A fixed piston inside a gripper's jaw is held by this rod, which also brings it air. The piston's seat and the end plate's face stand 90.5 mm apart. Both have an M12 × 1 thread, 12 mm long in the piston and 13.5 mm in the end plate, behind a seal seat 13.2 mm across and 2 mm deep. The jaw's 16 mm seal slides along the rod between them. A 5 mm tube runs right through the rod for closing air, with a bush 8.44 mm across and 4 mm long at the piston's end; opening air flows round that tube and must leave within 5 mm of the piston's seat. Pressure reaches 7 bar, and the jaw's stops load the rod with up to 3.3 kN. Make 80 a year, for a dusty shop.

The rod needs strength round a large bore and a face that a seal can run on. It is turned from thick C45 tube, ground, plated with nickel inside and out against rust, and polished.

An 8 mm bore leaves a ring of 31 mm² round the 5 mm tube for the opening air. That air leaves through a 4 mm cross hole centred 2.6 mm from the shoulder, so all of it lies within the 5 mm allowed. The bore widens to 8.5 mm for the bush.

The weakest sections are the seal necks. A 10.8 mm root in the 13.2 mm seat gives a 1.5 mm cord its 1.2 mm gland, and leaves 41 mm² of steel. At 3.3 kN that is 80 MPa, and 0.5 mm radii in the corners ease the notch. Both ends have the same neck and thread, and the whole rod is 118.5 mm long.

The model, in CadQuery:

```python
"""Piston rod. Its tip at the piston's end is z = 0; the piston's seat is at z = 14 and the end plate's face at z = 104.5."""

import cadquery as cq

SEAL_LEAD = 0.3
END_X = 197
FEED_SEAT_D = 8.5
JAW_X = 13
JAW_L = 104
ROD_CAP_T = 4.5
PISTON_L = 14
BUFFER_PROUD = 1
PISTON_X = JAW_X + JAW_L - ROD_CAP_T - BUFFER_PROUD - PISTON_L
PISTON_RECESS = 5
BOSS_L = 5
ROD_D, ROD_X, ROD_END = 16, PISTON_X - BOSS_L, BOSS_L + PISTON_L - PISTON_RECESS
ROD_L = END_X + ROD_END - ROD_X
ROD_BORE = 8
ROD_THREAD = 12
ROD_NECK_D = 10.8
ROD_NECK = 2
ROD_NECK_R = 0.5
ROD_PORT_D, ROD_PORT_Z = 4, ROD_END + 2.6  # feeds the outboard chamber
ROD_START = 0.7
ROD_EDGE = 0.3
FEED_BUSH_L = 4


def groove(root, outer, start, width):
    """A groove round the z axis."""
    return cq.Workplane("XY", origin=(0, 0, start)).circle(outer / 2 + 1).circle(root / 2).extrude(width)


rod = cq.Workplane("XY").circle(ROD_THREAD / 2).extrude(ROD_L).edges("%CIRCLE").chamfer(ROD_START)
for start in ROD_END - ROD_NECK, ROD_L - ROD_END:
    rod = rod.cut(groove(ROD_NECK_D, ROD_THREAD, start, ROD_NECK))

body = (
    cq.Workplane("XY", origin=(0, 0, ROD_END))
    .circle(ROD_D / 2)
    .extrude(ROD_L - 2 * ROD_END)
    .edges("%CIRCLE")
    .chamfer(ROD_EDGE)
)
rod = (
    rod.union(body)
    .edges("%CIRCLE")
    .filter(lambda e: abs(2 * e.radius() - ROD_NECK_D) < 0.01)
    .fillet(ROD_NECK_R)
)

bore = cq.Workplane("XY").circle(ROD_BORE / 2).extrude(ROD_L)
feed_seat = cq.Workplane("XY").circle(FEED_SEAT_D / 2).extrude(FEED_BUSH_L)
seal_lead = cq.Workplane(obj=cq.Solid.makeCone(FEED_SEAT_D / 2 + SEAL_LEAD, FEED_SEAT_D / 2, SEAL_LEAD))
port = cq.Workplane("YZ", origin=(0, 0, ROD_PORT_Z)).circle(ROD_PORT_D / 2).extrude(ROD_D, both=True)

result = rod.cut(bore).cut(feed_seat).cut(seal_lead).cut(port)
```
